A sliding table on a small stage must be lockable anywhere in its ±25.4 mm travel, and this piece is what the lock grips. Measure outward from the table's side edge and up from its top face. A fixed jaw reaches round from outside: its anvil lies 0.05 mm below the table's top, from 14.2 to 31.7 mm out, with 5 mm of open height above. An M4 thumb screw with a flat 3 mm tip presses down 21.2 mm out and, at mid-travel, 48 mm behind the table's front edge. On the table itself, another slide's bed starts 14.8 mm in from the edge. A hand on the drive knob can push the table with 56 N, and the lock must hold that without loading the table's ball ways heavily. We build 60 a year.

A flat blade on the table's top reaches out into the jaw. It is 64 mm long, so at either end of the travel the screw's centre is still 6 mm or more from the blade's end. It is 38 mm wide: 8.8 mm lies on the table under three M3 button screws, and 29.2 mm stands out, 2.5 mm short of the jaw's back.

Finger torque of 0.2 N m gives about 0.2/(0.2 × 0.004) = 250 N. With friction of 0.15 on both faces that would hold 75 N if the anvil bore all of it, but the table takes a share.

The blade must bend 0.05 mm before it meets the anvil. At 1.5 mm thick that bend takes at most 3 × 205 000 × 18 × 0.05/21.2³ = 58 N; a 3 mm plate would take eight times as much. The blade's outer edge lands first, though, 8 mm beyond the screw, and the blade then bridges table and anvil. Of the 250 N the anvil gets only (250 × 21.2² × (3 × 29.2 − 21.2)/6 − 0.05 × 205 000 × 18)/(29.2³/3) = 128 N, and the ball ways take the other 122 N. So the lock as drawn holds 0.15 × (250 + 128) = 57 N, hardly more than the hand's 56 N.

The blade must therefore be made of 1 mm sheet, not 1.5 mm. It then lies flat on the anvil from 24.1 mm out, which gives the anvil 250 × (21.2/24.1)² = 193 N and the ways 57 N, and the lock holds 66 N. A flat outline with three holes suits laser-cut DC01 sheet, tumbled and blackened.

The model, in CadQuery:

```python
"""Y lock blade, in the stage's coordinates.

The table's side edge is at x = -50.8, its top at z = 22 and its front edge at y = -60.5; outward is -x, and the travel is along y.
"""

import cadquery as cq

CLEAR = {2: 2.4, 2.5: 2.9, 3: 3.4, 4: 4.5, 5: 5.5, 6: 6.6, 10: 11}  # ISO 273
TABLE_TOP = 22
Y_BLADE, Y_BLADE_T = ((-80, -42), (-45, 19)), 1.5
Y_BLADE_SCREWS = [(-46, y) for y in (-38, -13, 12)]

(x0, x1), (y0, y1) = Y_BLADE

blade = (
    cq.Workplane("XY", origin=(0, 0, TABLE_TOP))
    .center((x0 + x1) / 2, (y0 + y1) / 2)
    .rect(x1 - x0, y1 - y0)
    .extrude(Y_BLADE_T)
    .edges("|Z")
    .fillet(1)
)

screw_holes = (
    cq.Workplane("XY", origin=(0, 0, TABLE_TOP))
    .pushPoints(Y_BLADE_SCREWS)
    .circle(CLEAR[3] / 2)
    .extrude(Y_BLADE_T)
)

result = blade.cut(screw_holes)
```
